A mobile robot stands on swing-out legs, and this part supports one leg from below and fixes its angle. The leg is a 60 mm wide beam that turns on an upright M16 bolt, 42 mm outside the chassis's steel side wall, and lies on the part's upper face. A 12 mm pin drops through the beam 48 mm from the bolt and must lock it at 0, 45, 90 and 120° from its folded position along the wall. The foot, 545 mm from the bolt, can push up with 4.7 kN. A lug above the beam holds it down 24 mm outside the bolt, so the beam's tail presses on the part 38 mm inside the bolt with about 39 kN. The chassis ends 55 mm from the bolt. Outdoor use; 12 a year.

With the leg at 90° the heavy load lands only 4 mm from the side wall, so the plate works mainly in shear at its root. I cut it from 10 mm S355 and weld its straight edge, 134 mm long, to the wall: 39 kN over 134 x 10 mm is 29 MPa on average. At the other locks the tail presses about as hard, but further from the wall: 9 mm at 120°, 15 mm at 45° and 42 mm at 0°. At 0° that is 1640 N m. On the plate alone, with a section modulus of 134 x 10² / 6 = 2230 mm³, it would make 730 MPa, twice the yield of S355: the plate would bend if the foot were wound down hard with the leg folded. At 45° it would be 260 MPa even if the whole edge helped, and the load sits near one end of it. So I weld an 8 mm S355 rib under the plate and to the wall, 50 mm from the bolt toward the chassis end, where the end plate backs the wall. The rib is 60 mm deep and reaches 55 mm out from the wall; with 40 mm of the plate it has 9000 mm³, which brings the 0° case down to about 180 MPa. The 45° case gains less, because its load lands 23 mm beside the rib's middle and the plate still carries part of it alone. If 60 mm of the edge helps, with 1000 mm³, the plate stays under yield only when the rib takes at least 40% of the 590 N m. So I weld up one plate first, wind the foot down hard at 45° and check that the plate stays flat, before I make the rest. Half of the legs take the plate turned over, so half of the plates get their rib on the other face; the program draws one hand. Everything else is a flat outline with holes, which a laser cuts in one go.

The bolt hole is 16.5 mm. Four 12.5 mm holes lie on the 48 mm radius, giving the pin half a millimetre so that it drops in by hand. The closest pair, at 90 and 120°, keeps 12 mm of steel between them. The plate reaches 70 mm outward, which leaves over 15 mm outside the 90° hole, and its outer corners are rounded at 66 and 40 mm to follow the ring of holes. Toward the chassis end it stops at 54 mm.

CAD program (OpenSCAD, mm):

```openscad
// Index plate. The beam lies on it and is pinned to it; y points outward.

$fn = 96;

CLEAR_16 = 16.5;
DECK_W = 1080;
SWING_X = 582;
LOCK_R = 48;
SWING_LUG_T = 10;
SWING_LUG_R = 70;
LOCK_ANGLES = [0, 45, 90, 120];
LOCK_PIN_D = 12;
RIB = [8, 55, 60];  // thickness, reach from the wall and depth
RIB_X = -50;        // its middle from the bolt

LEFT = -54;
FLARE = 10;         // the right edge runs out by this much at the wall
CORNER_R = 66;      // outer right corner
TAIL_R = 40;        // outer left corner
eps = 0.01;

root = DECK_W / 2 - SWING_X;
lean = atan(FLARE / (SWING_LUG_R - root));  // of the right edge

function arc(centre, r, from, to, steps = 48) =
    [for (i = [0 : steps])
        let (a = from + (to - from) * i / steps)
        centre + r * [cos(a), sin(a)]];

module outline() {
    corner = [SWING_LUG_R - CORNER_R * (1 / cos(lean) - tan(lean)), SWING_LUG_R - CORNER_R];
    tail = [LEFT + TAIL_R, SWING_LUG_R - TAIL_R];
    polygon(concat(
        [[LEFT, root], [SWING_LUG_R + FLARE, root]],
        arc(corner, CORNER_R, lean, 90),
        arc(tail, TAIL_R, 90, 180)
    ));
}

module plate() {
    linear_extrude(SWING_LUG_T)
        difference() {
            outline();
            circle(d = CLEAR_16);
            for (a = LOCK_ANGLES)
                translate(LOCK_R * [cos(a), sin(a)])
                    circle(d = LOCK_PIN_D + 0.5);
        }
}

// below, just past the folded beam's tail; the other hand has it on the other face
module rib() {
    translate([RIB_X - RIB[0] / 2, root, -RIB[2]])
        cube(RIB + [0, 0, eps]);
}

union() {
    plate();
    rib();
}
```
